- Two of these clamp a flexure film between them, and make the stiff input link of a guide linkage in a flying robot.
- Datum: the line where the film starts to bend; x runs back from it toward the drive.
- Film: polyimide, 0.021 mm thick and 2.0 mm wide. Its bending moment at the datum is under 0.01 N mm.
- An insulating bar, 1.4 mm wide, is glued along one ply from the datum back to a yoke at x 1.16.
- At least 0.6 mm of that bar must stay bare of conductive material, next to the yoke.
- The link moves 0.58 mm at 330 Hz through an opening of 2.3 × 0.8 mm.
- Layers are stacked on dowels and pressed.
- Yearly need: 160.

The ply's front edge decides where the film bends, so that edge must be straight and well placed. I cut the ply by laser in a card of carbon sheet, which the dowels align with the film.

It is a rectangle of 0.45 × 2.0 mm. The width matches the film, so the flexure is clamped from edge to edge, and leaves 0.15 mm on each side in the opening.

The length is a balance. It gives the bar 0.45 × 1.4 = 0.63 mm² of glue. Carbon conducts, so a longer ply would eat into the insulation; at 0.45 mm, 0.71 mm of bar stays bare.

With its sheet adhesive the ply is 0.08 mm thick. Two of them and the film make a link of 0.181 mm, far stiffer than the film alone.

The part in build123d (millimetres):

```python
"""Guide link ply.

x = 0 is the linkage's fixed pivot, on which a rocker turns; a short coupler joins the rocker to this link, with a flexure at each end.
x points away from the drive: the ply runs from -1.25 to -0.8, and its front edge at -0.8 is the brief's datum.
"""

from collections import namedtuple
from build123d import *

THIN = 0.1  # thickness of the insulating bar
PLY = 0.08  # 70 um of carbon with its sheet adhesive
FILM = 0.021  # thickness of the polyimide film
COUPLER = 0.2  # the stiff length between a coupler's two flexures
Linkage = namedtuple("Linkage", "name x core width tail bar pivot_film coupler_film pivot gap heel")
GUIDE = Linkage("Guide", x=0.45, core=0.5, width=2.0, tail=0.45, bar=THIN, pivot_film=FILM, coupler_film=FILM, pivot=0.4, gap=0.4, heel=0.4)


def reach(link):
    """From one of the coupler's flexures to the other."""
    return COUPLER + (link.gap + link.heel) / 2


def ahead(link):
    """The middle of the coupler's flexure at the rocker lies this far beyond the pivot."""
    return (link.pivot - link.gap) / 2


def heel_middle(link):
    return ahead(link) - reach(link)


def band(start, end, width):
    with BuildSketch() as outline:
        with Locations((start, 0)):
            Rectangle(end - start, width, align=(Align.MIN, Align.CENTER))
    return outline.sketch


def input_link(link):
    front = heel_middle(link) - link.heel / 2
    return band(front - link.tail, front, link.width)


outline = input_link(GUIDE)
thickness = PLY

with BuildPart() as piece:
    extrude(outline, amount=thickness, dir=(0, 0, 1))

result = piece.part
```
